A cutter guard hangs on an upright 20 mm rod, which swings 90 degrees and can be set over 105 mm of height. Design the sleeve in which the rod slides and with which it turns.

The sleeve turns in an aluminium bracket: bore 28, 63 mm high. Heights count from the bracket's underside. Angles are seen from above, anticlockwise from the operator's side. The rod's crank points to 126 degrees at work and 36 when swung away.

- Stop pin: 6 mm thick, at 0 degrees, 19.5 mm from the axis, standing 5 mm above the bracket.
- Detent: a 6 mm ball at 90 degrees, height 12, reaching 1 mm into the bore.
- Switch plunger: 8 mm thick, at 180 degrees, height 31. It may come in to 12 mm from the axis only with the guard at work.
- Rod: a keyway 5.1 wide and 3 deep on the crank's side, its round ends centred at heights 75 and 180 with the guard highest.
- Below the bracket: a disc spring, 1.65 mm high, and an M25x1.5 locknut, 9 wide.

The guard pulls with up to 5 N m. 150 a year.

One turned piece does four jobs: bearing, stop, cam and height clamp.

The body is 27.91 mm thick, a free fit in the bracket, with a 20.25 mm bore for the rod. A 40 mm collar rests on the bracket. Below, a 12 mm end threaded M25x1.5 takes spring and nut, whose friction holds the guard's 5 N m.

The collar is 19 mm thick to carry two cross holes at height 75. One is 5 mm, on the crank's side, for a pin in the rod's keyway. The other, 60 degrees round, is tapped M6 for the height clamp and has nearly 10 mm of thread.

A groove 6.1 mm wide in the collar's rim runs 90 degrees round the stop pin, clear of both holes, with 6 mm of wall left inside it.

A flat 12 mm from the axis, from height 23 to 39, faces the plunger only in the working position. Two 4.5 mm dimples, 90 degrees apart, catch the ball.

Free-cutting steel suits the many small cuts; it is zinc-plated.

CAD program (build123d, mm):

```python
"""Guard sleeve. z is the height above the bracket's underside; x points the crank's way, so with the guard at work the brief's angles are 126 degrees more than those here."""

import math
from build123d import *

PX = (1, 0, 0)
PZ = (0, 0, 1)
NZ = (0, 0, -1)
GUARD_ARM_RANGE = (-90, 0)
COLLAR_PIN_R = 19.5
STOP_GROOVE = (6.1, 5.5)
LARGE_RUN = 0.09
GUARD_CRANK_ANGLE = 126
GUARD_BLOCK = (1333, 1396)
GUARD_SLEEVE_D, GUARD_COLLAR, GUARD_CLAMP_Z, GUARD_THREAD = 28, (40, 19), GUARD_BLOCK[1] - GUARD_BLOCK[0] + 12, (-12, -1)
ADD = Mode.ADD
CUT = Mode.SUBTRACT
UP = (Align.CENTER, Align.CENTER, Align.MIN)
DATUM = Location()


def at(point, way=PZ, turn=0):
    """A seat at point that faces way; on an upright face its y points up."""
    across = PX if way in (PZ, NZ) else Vector(PZ).cross(Vector(way))
    return Location(Plane(point, x_dir=across, z_dir=way)) * Rot(0, 0, turn)


def both(half, middle=0):
    return (middle - half, middle + half)


def rectangle(us, vs, r=0):
    return [(us[0], vs[0], r), (us[1], vs[0], r), (us[1], vs[1], r), (us[0], vs[1], r)]


def polar(r, degrees):
    return (r * math.cos(math.radians(degrees)), r * math.sin(math.radians(degrees)))


def outline(points):
    """A sketch through (u, v) or (u, v, corner radius)."""
    with BuildSketch() as drawn:
        Polygon(*[p[:2] for p in points], align=None)
        for u, v, radius in (p for p in points if len(p) > 2 and p[2]):
            fillet(drawn.vertices().sort_by_distance((u, v, 0))[0], radius)
    return drawn.sketch


def raised(sketch, span, mode=ADD, place=DATUM):
    plane = Plane(place).offset(min(span))
    extrude(plane * sketch, abs(span[1] - span[0]), dir=plane.z_dir, mode=mode)


def prism(axis, points, span, mode=ADD, place=DATUM):
    """An outline extruded along X (y, z), Y (x, z) or Z (x, y)."""
    plane = {"X": Plane.YZ, "Y": Plane.XZ, "Z": Plane.XY}[axis]
    raised(outline(points), [-s for s in span] if axis == "Y" else span, mode, place * Location(plane))


def block(xs, ys, zs, mode=ADD, r=0, axis="Z", place=DATUM):
    """A box between limits; r rounds the edges along axis."""
    us, vs, span = {"X": (ys, zs, xs), "Y": (xs, zs, ys), "Z": (xs, ys, zs)}[axis]
    prism(axis, rectangle(us, vs, r), span, mode, place)


def rounds(d, span, places=((0, 0, 0),), mode=ADD):
    """Cylinders along each place's z."""
    with Locations(*places), Locations((0, 0, min(span))):
        Cylinder(d / 2, abs(span[1] - span[0]), align=UP, mode=mode)


def bores(d, span, places=((0, 0, 0),)):
    rounds(d, span, places, CUT)


def turned(profile, mode=ADD, place=DATUM):
    """A profile (r, z) revolved about the place's z."""
    revolve(place * (Plane.XZ * outline(profile)), Axis(place.position, Plane(place).z_dir), mode=mode)


def stepped(start, steps, edge=0.5):
    """A shaft from start through (diameter, end of that step), with both ends chamfered."""
    profile, z = [], start
    for d, end in steps:
        profile += [(d / 2, z), (d / 2, end)]
        z = end
    first, last = steps[0][0] / 2, steps[-1][0] / 2
    turned([(0, start), (first - edge, start), (first, start + edge), *profile[1:-1], (last, z - edge), (last - edge, z), (0, z)])


def arc_slot(radius, width, angles, span, place=DATUM):
    """A curved groove about the place's z, in which a stop pin runs from end to end."""
    with BuildSketch() as groove:
        SlotArc(Edge.make_three_point_arc(*[polar(radius, a) for a in (angles[0], sum(angles) / 2, angles[1])]), width)
    raised(groove.sketch, span, CUT, place)


GUARD_KEY, GUARD_CLAMP = at((7.5, 0, GUARD_CLAMP_Z), PX), Rot(0, 0, 60) * at((10, 0, GUARD_CLAMP_Z), PX)
GUARD_CAM_Z, GUARD_CAM_R = 31, 12  # the sleeve's flat, which frees the plunger only with the guard swung in
GUARD_DIMPLES = [Rot(0, 0, 90 - GUARD_CRANK_ANGLE - angle) * at((GUARD_SLEEVE_D / 2, 0, 12), PX) for angle in GUARD_ARM_RANGE]
GUARD_STOPS = [-GUARD_CRANK_ANGLE - angle for angle in GUARD_ARM_RANGE]

height, (collar, thick) = GUARD_BLOCK[1] - GUARD_BLOCK[0], GUARD_COLLAR
with BuildPart() as sleeve:
    stepped(GUARD_THREAD[0], [(25, GUARD_THREAD[1] + 3), (GUARD_SLEEVE_D - LARGE_RUN, height), (collar, height + thick)])  # M25x1.5
    bores(20.25, (GUARD_THREAD[0], height + thick))
    block((GUARD_CAM_R, collar), both(10), both(8, GUARD_CAM_Z), CUT, place=Rot(0, 0, 180 - GUARD_CRANK_ANGLE))
    bores(4.5, (-2, 0), GUARD_DIMPLES)
    bores(5, (0, collar / 2), [GUARD_KEY])
    bores(6, (-1, collar / 2), [GUARD_CLAMP])
    arc_slot(COLLAR_PIN_R, STOP_GROOVE[0], GUARD_STOPS, (height, height + thick))

result = sleeve.part
```
